- Joins three things: an air cylinder's rear end, a fixed gripping jaw, and the machine that carries them.
- Datum: centre of the cylinder's 36 mm square rear face; x to the rear, y sideways, z up.
- Cylinder: four M5 threads on a 22 mm square, a 6 mm centring hole 4 mm deep at the centre, and a 3 mm dowel at y = 10.2, standing out 2.5 mm.
- Jaw: 13 mm wide, its underside at z = 27, centred on y = -23.5. M4 threads at x = 12 and 22; 3 mm dowels at (17, -27) and (8, -20).
- Machine: same plane, two M6 at x = 16, y = ±11, and two 3 mm dowels at x = 23, y = ±13.
- Load: 300 N forward on the jaw, at z = 41.5 and y = -33.75.
- Dry factory hall. 300 a year.

Two faces at right angles suggest one bent plate: 3 mm S355, laser-cut, bent once and nickel-finished. A milled angle would waste most of its block.

The upright is 48 mm wide, so that it covers both cylinder and jaw, and the foot reaches 26.5 mm back. The load bends the upright over the cap's top edge: 300 × (41.5 − 18) = 7,050 N·mm on 48 × 3² / 6 = 72 mm³, or 98 MPa. Its side offset from the upright's middle, which lies at y = -6, adds twist: 3 × 300 × (33.75 − 6) / (48 × 3²) = 58 MPa. Both together suit S355.

Bending moves holes, so the locating holes and the jaw's screw holes near the bend are cut afterwards. A pin pressed into a 5.98 mm hole centres the plate on the cylinder, and a slot over the dowel sets its angle without fighting the pin. The jaw's dowels get a hole and a slot in the same way. The machine's dowels get two 3.03 mm holes.

The part in build123d (millimetres):

```python
"""Rear plate."""

import math
from build123d import *

BODY_L = 48
BODY_W = 36
AXIS_Z = BODY_W / 2
SCREW_PITCH = 22  # mounting pattern, four M5 at each end
SCREW_SPOTS = [(a * SCREW_PITCH / 2, b * SCREW_PITCH / 2) for a, b in ((1, 1), (-1, 1), (-1, -1), (1, -1))]
EDGE = 0.3
DOWEL_D = 3
DOWEL_SLIP = DOWEL_D + 0.03
DOWEL_SLOT = 3.8
DOWEL_AT = 10.2  # from the bore's axis
REAR_DOWEL = (DOWEL_AT, 0)
CENTRING_D = 6
CENTRING_SEAT = CENTRING_D - 0.02  # the plate's hole, reamed for a press fit
FOOT_Z = 27
CLEAR_M5, CLEAR_M4 = 5.5, 4.5
FIXED_X = 29
FIXED_Y = -23.5
FIXED_L = 45.5
FIXED_W = 13
FIXED_SCREW_XS = (60, 70)
FIXED_DOWELS = [(65, FIXED_Y - 3.5), (56, FIXED_Y + 3.5)]  # (x, y); the jaw's x values here count from the cylinder's front face, BODY_L ahead of the datum
REAR_T = 3
REAR_BEND = 3
REAR_R = 7
FOOT_R = 2
REAR_NEAR = FIXED_Y - FIXED_W / 2
REAR_FAR = BODY_W / 2
FOOT_L = FIXED_X + FIXED_L - BODY_L
FOOT_HOLE, FOOT_HOLE_AT = 6.6, 16  # two M6 screws of the host machine
HOST_DOWEL_AT, HOST_DOWEL_PITCH = 23, 26  # two dowels of the host machine


def outline(corners):
    """A sketch through corners (u, v) or (u, v, radius)."""
    with BuildSketch(mode=Mode.PRIVATE) as shape:
        with BuildLine():
            Polyline([c[:2] for c in corners], close=True)
        make_face()
        for u, v, radius in (c for c in corners if len(c) == 3):
            fillet(shape.vertices().sort_by_distance((u, v, 0))[0], radius)
    return shape.sketch


def dowel_slot(first, second):
    """A plate's slot for the second dowel, which points at the first."""
    with BuildSketch(mode=Mode.PRIVATE) as slot:
        with Locations(second):
            SlotOverall(DOWEL_SLOT, DOWEL_SLIP, rotation=math.degrees(math.atan2(first[1] - second[1], first[0] - second[0])))
    return slot.sketch


def bent_strip(way, thickness, radius, low, length):
    """A plate's side view (x, z): up from low, then one bend toward way, with its top on the mounting plane."""
    return outline([(0, low), (way * thickness, low), (way * thickness, FOOT_Z - thickness, radius), (way * length, FOOT_Z - thickness),
                    (way * length, FOOT_Z), (0, FOOT_Z, radius + thickness)])


FOOT_HOLES = [(x - BODY_L, FIXED_Y, CLEAR_M4) for x in FIXED_SCREW_XS] + [(FOOT_HOLE_AT, side * SCREW_PITCH / 2, FOOT_HOLE) for side in (-1, 1)]
FOOT_DOWELS = [(x - BODY_L, y) for x, y in FIXED_DOWELS]
HOST_DOWELS = [(HOST_DOWEL_AT, side * HOST_DOWEL_PITCH / 2) for side in (-1, 1)]

with BuildPart() as plate:
    extrude(Plane.XZ.offset(-REAR_FAR) * bent_strip(1, REAR_T, REAR_BEND, -AXIS_Z, FOOT_L), REAR_FAR - REAR_NEAR, dir=(0, -1, 0))
    fillet(plate.edges().filter_by(Axis.X).group_by(Axis.Z)[0], REAR_R)
    fillet(plate.edges().filter_by(Axis.Z).group_by(Axis.X)[-1], FOOT_R)
    with Locations(*[Plane((0, y, z), z_dir=(1, 0, 0)) for y, z in SCREW_SPOTS]):
        Hole(CLEAR_M5 / 2)
    for x, y, d in FOOT_HOLES:
        with Locations((x, y, FOOT_Z)):
            Hole(d / 2)
    with Locations(*[(x, y, FOOT_Z) for x, y in (FOOT_DOWELS[0], *HOST_DOWELS)]):
        CounterSinkHole(DOWEL_SLIP / 2, DOWEL_SLIP / 2 + EDGE, REAR_T, 90)
    extrude(Plane.XY.offset(FOOT_Z) * dowel_slot(*FOOT_DOWELS), -REAR_T, mode=Mode.SUBTRACT)
    with Locations(Plane.ZY):  # for the centring pin
        CounterSinkHole(CENTRING_SEAT / 2, CENTRING_D / 2 + EDGE, REAR_T, 90)
    extrude(Plane.YZ * dowel_slot((0, 0), REAR_DOWEL), REAR_T, mode=Mode.SUBTRACT)

result = plate.part
```
